A robot lifts sacks with a suction plate. In its underside is a recess, 380 × 80 mm and 7 mm deep, that leads air to a 36 mm port. The sack's cloth must not be drawn into it, yet the air must flow freely.

Two identical screens cover the recess end to end, so we need 600 a year. From the recess's centre, the plate has M4 threads at 30 and 198 mm to either side lengthwise, each 49 mm above and below the long axis. A foam rim surrounds the area, with an opening of 500 × 210 mm. The vacuum reaches 0.6 bar, and a sack may seal against the whole screen. Sacks rub on it all day, and the dust can be damp fertiliser. No edge may cut the cloth.

Flat S235 sheet, 1.9 mm thick, is enough, and a laser cuts outline, slots and holes in one go. Tumbling then takes the edge off every slot. Zinc plating only delays rust, as the sacks rub it through and damp fertiliser eats it. So the screens are looked at whenever the foam is, and replaced once bare steel shows, before rust roughens an edge.

Each screen is 207 × 116 mm and overlaps the recess by 18 mm along its sides. The pair meets with a 2.5 mm gap, the same as a slot, so the joint is no worse for the cloth than the rest.

There are 18 slots of 2.5 × 64 mm, 10 mm apart. They open about 2,850 mm² per screen; even one alone has nearly three times the port's 1,020 mm². The 7.5 mm bars between them span the 80 mm recess. With 0.6 bar on a sealed sack, each bends with 480 N mm on 4.5 mm³, or 106 MPa, under half the steel's yield.

The part in build123d (millimetres):

```python
"""Suction screen."""

import math
from typing import NamedTuple
from build123d import *

UP = Vector(0, 0, 1)
FRONT = Vector(1, 0, 0)
PITCH = {3: 0.5, 4: 0.7, 5: 0.8, 6: 1, 8: 1.25, 10: 1.5, 12: 1.75, 16: 2, 20: 2.5}
LEAD_IN = 0.8


class Holes(NamedTuple):
    """Like holes: their mouths, the way these face, and how they are finished (drill, tap, ream or seat)."""
    at: list
    out: Vector
    d: float
    depth: float
    kind: str = "drill"
    head: tuple = (0, 0)  # counterbore: diameter and depth
    through: float = 0  # the wall that a tap's drill goes right through
    fine: float = 0
    lead: tuple = (LEAD_IN, 45)  # a seat's chamfer: depth, and angle to the axis

    @property
    def pitch(self):
        return self.fine or PITCH[self.d]

    @property
    def core(self):
        drill = round(self.d - self.pitch + 0.001, 1)
        return drill if drill <= 13 else math.floor(2 * drill) / 2

    @property
    def drilled(self):
        return self.through or self.depth + 3 * self.pitch


def facing(at, out):
    return Plane(origin=at, x_dir=(0, 1, 0) if abs(out.X) > 0.99 else FRONT - out * out.X, z_dir=out)


SCREEN = (207, 116)
SCREEN_T = 1.9
SCREEN_SLOT, SCREEN_SLOTS, SCREEN_PITCH = (2.5, 64), 18, 10
SCREEN_SCREWS = [(x, y) for x in (-198, -30, 30, 198) for y in (-49, 49)]


def outline(plane, points, radius=0):
    """A polygon. A third number rounds that corner; radius rounds all the others."""
    with BuildSketch(plane) as sketch:
        flat = [p[:2] for p in points]
        clockwise = sum(a[0] * b[1] - b[0] * a[1] for a, b in zip(flat, flat[1:] + flat[:1])) < 0
        Polygon(*(flat[::-1] if clockwise else flat), align=None)
        for p in points:
            if r := p[2] if len(p) > 2 else radius:
                fillet(min(sketch.vertices(), key=lambda v: math.dist((v.X, v.Y), p[:2])), r)
    return sketch.sketch


def hole_profile(holes):
    r, (head, sunk) = holes.d / 2, holes.head
    if holes.kind == "seat":
        deep, angle = holes.lead
        return [(0, 0), (r + deep * math.tan(math.radians(angle)), 0), (r, -deep), (r, -holes.depth), (0, -holes.depth)]
    mouth = [(0, 0), (head / 2, 0), (head / 2, -sunk), (r, -sunk)] if head else [(0, 0), (r, 0)]
    if holes.kind == "tap" and holes.drilled > holes.depth:
        return mouth + [(r, -holes.depth), (holes.core / 2, -holes.depth), (holes.core / 2, -holes.drilled), (0, -holes.drilled)]
    return mouth + [(r, -holes.depth), (0, -holes.depth)]


def cut(*patterns):
    """Cuts each pattern of holes into the part that is being built."""
    tools = []
    for holes in patterns:
        tool = revolve(outline(Plane.XZ, hole_profile(holes)), Axis.Z, mode=Mode.PRIVATE).solid()
        tools += [facing(at, holes.out) * tool for at in holes.at]
    add(tools, mode=Mode.SUBTRACT)


def through(points, thickness, d, kind="drill"):
    return Holes([(x, y, thickness) for x, y, *_ in points], UP, d, thickness, kind, through=thickness)


with BuildPart() as screen:
    with BuildSketch():
        with Locations(((SCREEN[0] + SCREEN_SLOT[0]) / 2, 0)):
            RectangleRounded(*SCREEN, 8)
        with Locations([((k + 1) * SCREEN_PITCH, 0) for k in range(SCREEN_SLOTS)]):
            SlotOverall(*SCREEN_SLOT[::-1], rotation=90, mode=Mode.SUBTRACT)
    extrude(amount=SCREEN_T)
    cut(through([(x, y) for x, y in SCREEN_SCREWS if x > 0], SCREEN_T, 4.5))

result = screen.part
```
